This upright plate carries a hanging sheet lifter from its hook eye. Datum: centre line, z = 0 at the sheet.

- Stands on the middle of two steel feet, tops at z 267, x ±190 to ±338.
- Two 10 mm cheeks are welded on above z 680, outline radius 122 about z 693. Their sling opening is 76 wide, z 695 to 774.
- Brace ends, 14 thick and 24 in radius, sit between the cheeks on pins at (±75, 730) and run down outward at 22°.
- A hanger and its hose fill the plate's plane within 65 of centre up to z 314. The hose passes to the front by z 385.
- M10 bolts: (±170, 363 and 453). M6 bolts: (±62, 578 and 655). M4 threads: (±40, 611). M6 thread: (103, 660). Grommet hole 14: (−108, 622).

Load 10.2 kN in use and 18 kN in a proof test, up to 6° out of the plate's plane. Dry workshop. 60 a year.

Everything here lies in one plane, so the part is a single laser-cut S355 plate, drilled and tapped. It is zinc coated only once the cheeks and feet are welded on, since zinc under a weld gives fumes and pores.

Tilt sets the thickness. In the test the side pull at 6° is 1.89 kN, 507 mm above the feet: 960 N m. Two legs, each 138 mm wide and 15 mm thick, have 10 350 mm³ at the foot, which gives 93 MPa. The legs stop 5 mm short of each end of the feet, leaving room for the weld to run round.

Between the legs an arch rises to z 380, with 40 mm corner radii, and clears the hanger and its hose. The head follows the cheeks' 122 mm radius and leaves 41 mm of steel above the eye.

The braces need room inside the plate's thickness. Two pockets 51 mm wide, open at the sides and sloped at 22°, take their ends with 1.5 mm of play a side; the cheeks carry the pins. The plate is 1 mm thicker than the braces, so they stay free. Two 9 mm holes at z 552 are spare.

The part in build123d (millimetres):

```python
"""Tower plate, drawn lying flat: Y is the height z above the sheet, and Z runs through the thickness from the rear face to the front."""

import math
from build123d import *

BEAM_Z = 210
SLEEVE = (90, 3.5, 7)
FOOT = (110, 8, 12)  # hot-finished to EN 10210: the tower stands on the middle of its top wall
LOCK_X = 1115
FOOT_IN, FOOT_OUT = 190, 338
FOOT_SLIP = (FOOT[0] - SLEEVE[0]) / 2 - FOOT[1]
FOOT_TOP = BEAM_Z + FOOT[0] / 2 + FOOT_SLIP  # the sleeve lies on the floor of the tower's feet
TOWER_T, TOWER_TOP, HEAD_R, HEAD_Z = 15, 815, 122, 680
ARCH_X, ARCH_Z = 75, 380
EYE_W = 76
EYE_TOP = 774
EYE_BOTTOM = 695
EYE_CORNER = 22
EYE_CHIN = 28
BRACE_EYE = 24
BRACE_TOP, BRACE_FOOT = (75, 730), (LOCK_X, 310)
BRACE_SLOPE = math.degrees(math.atan2(BRACE_TOP[1] - BRACE_FOOT[1], BRACE_FOOT[0] - BRACE_TOP[0]))
SPARE_HOLES = [(-39, 552), (-8, 552)]
GROMMET_AT, GROMMET_HOLE = (-108, 622), 14
LEAD_CLAMP_AT = (103, 660)
TANK_Z = 408
BAR_X = 170
BAR_PITCH = 90
BOX_Z = 611
BOX_BOLTS = [(x, y) for x in (-62, 62) for y in (-33, 44)]
RAIL_SCREW = 40
SIDES = (-1, 1)


def eye_outline():
    """The hook eye: wide at the top for a sling, narrow at the bottom."""
    corner = Vector(EYE_W / 2 - EYE_CORNER, EYE_TOP - EYE_CORNER)
    chin = Vector(0, EYE_BOTTOM + EYE_CHIN)
    core = EYE_CHIN - EYE_CORNER
    with BuildSketch() as eye:
        Polygon((-corner.X, corner.Y), (-core, chin.Y - core), (core, chin.Y - core), (corner.X, corner.Y), align=None)
        offset(amount=EYE_CORNER)
    return eye.sketch


land = 5
with BuildPart() as plate:
    with BuildSketch():
        half = [(ARCH_X, ARCH_Z), (FOOT_IN + land, FOOT_TOP), (FOOT_OUT - land, FOOT_TOP), (HEAD_R, HEAD_Z), (HEAD_R, TOWER_TOP - HEAD_R)]
        outline = Polygon(*half, *[(-x, z) for x, z in reversed(half)], align=None, mode=Mode.PRIVATE)
        add(outline)
        with Locations((0, TOWER_TOP - HEAD_R)):
            Circle(HEAD_R)
        fillet([v for v in vertices() if abs(v.Y - ARCH_Z) < 1], 40)
        add(eye_outline(), mode=Mode.SUBTRACT)
        for side in SIDES:  # pockets for the braces' eyes
            way = Vector(side, 0).rotate(Axis.Z, -side * BRACE_SLOPE)
            start = Vector(side * BRACE_TOP[0], BRACE_TOP[1])
            SlotCenterPoint(start + way * 40, start, 2 * BRACE_EYE + 3, mode=Mode.SUBTRACT)
        for d, spots in ((11, [(s * BAR_X, TANK_Z + t * BAR_PITCH / 2) for s in SIDES for t in SIDES]), (9, SPARE_HOLES), (GROMMET_HOLE, [GROMMET_AT]),
                         (6.6, [(-x, BOX_Z + y) for x, y in BOX_BOLTS]), (4, [(s * RAIL_SCREW, BOX_Z) for s in SIDES]), (6, [LEAD_CLAMP_AT])):
            with Locations(*spots):
                Circle(d / 2, mode=Mode.SUBTRACT)
    extrude(amount=TOWER_T)

result = plate.part
```
